We need the left wall of a flux hopper that holds 6 litres at up to 150 °C. With x from the hopper's middle, y back from the front wall's outer face and z up from the floor plate, the mouth at z 356 reaches x −113, and the outlet at z 0 reaches x −16. Front and rear walls are 0.76 mm sheet. The rear one has its inner face at y 97.2 from the mouth down to z 128.5, and then slopes forward to y 32 at the floor. Flux runs on falls of 35 degrees or more, and the hopper may tilt 16 degrees sideways. Yearly need: 200.

Volume wants an upright wall, flow a steep one, so the sheet is upright from the mouth to z 135 and then turns inward with a single bend. It falls 135 mm over 97 mm, or 54 degrees. Tilted 16 degrees the wrong way, it still keeps 38. Its corner with the sloping rear wall is flatter, and sets the bend's height: 49 degrees upright, and 35 when so tilted. With all bends 5 mm lower, this one at z 130, it would keep only 34, one short of what flux runs on, so some would stay there. The designers of the other walls are therefore asked for the same 5 mm: the right wall's bend and the front wall's outline rise from z 130 to z 135, and the rear wall's bend from z 128.5 to z 133.5. With that, the corner keeps its 35 degrees, and the hopper its 6 litres. That doesn't cover the 20 degrees that the hopper also leans back at work: with both, the corner keeps only 24, and the flux that stays there must be brushed down with the sieve lifted out.

It is 0.76 mm DC01, the same thickness as its neighbours so that the corner welds heat both sheets alike. It is laser cut, bent on a 1 mm inside radius and powder coated after welding.

The upright part is 96.5 mm wide and stands between front and rear walls. The sloping flap cannot keep that width, because the rear wall, with its bend so raised, comes forward below z 133.5. Its rear edge is therefore cut on a slant, narrowing the flap to about 31 mm at the outlet. No sheet is cut before the rear wall's new bend is agreed: with that bend still at z 128.5, the edge would gape by over 2 mm, too much to weld well in 0.76 mm sheet.

That edge is cut square to the sheet, not bevelled. It meets the sloping rear wall along its outer corner, and the weld fills the rest.

The part in OpenSCAD (millimetres):

```openscad
// Hopper side. The left one; its sloping flap is cut square, and meets the back with its outer edge.
// Here y runs from the hopper's mid-depth, 49 behind the front wall's outer face, and z from 220 above the floor plate.

$fn = 96;

HOPPER_W = 226;
HOPPER_D = 98;
HOPPER_T = 0.76;
HOPPER_TOP = 136;
HOPPER_KNEE = -85;  // the knee's height keeps the corner with the back at 35 degrees when tilted 16
HOPPER_BEND = 1;
HOPPER_LOW = -220;  // sides and back run down to the spout
HOPPER_NECK = 32;

BACK_LINE = [
    [HOPPER_NECK - HOPPER_D / 2, HOPPER_LOW + 0.4],
    [HOPPER_D / 2 - HOPPER_T, HOPPER_KNEE - 1.5]
];  // its inner face

low = [-HOPPER_NECK / 2, HOPPER_LOW];
knee = [-HOPPER_W / 2, HOPPER_KNEE];
slope = atan2(low.x - knee.x, knee.y - low.y);  // the flap's angle from vertical
edge = [for (p = BACK_LINE) [p.x, (p.y - low.y) / cos(slope)]];

function arc(centre, r, from, to, steps = 16) =
    [for (i = [0:steps])
        let (a = from + (to - from) * i / steps)
        centre + r * [cos(a), sin(a)]];

// The section of the bent sheet, with HOPPER_BEND as the inside radius.
module folded() {
    outer = HOPPER_BEND + HOPPER_T;
    centre = knee + outer * [1, tan(slope / 2)];
    polygon(concat(
        [low],
        arc(centre, outer, 180 + slope, 180),
        [[knee.x, HOPPER_TOP], [knee.x + HOPPER_T, HOPPER_TOP]],
        arc(centre, HOPPER_BEND, 180, 180 + slope),
        [low + HOPPER_T * [cos(slope), sin(slope)]]
    ));
}

module side() {
    difference() {
        rotate([90, 0, 0])
            linear_extrude(height = HOPPER_D - 2 * HOPPER_T, center = true)
                folded();
        translate([low.x, 0, low.y])
            rotate([0, -slope, 0])
                rotate([90, 0, 90])
                    linear_extrude(height = 4 * HOPPER_T, center = true)
                        polygon([
                            [edge[0].x - 0.7, -1],
                            edge[1],
                            [HOPPER_D, edge[1].y],
                            [HOPPER_D, -1]
                        ]);
    }
}

side();
```
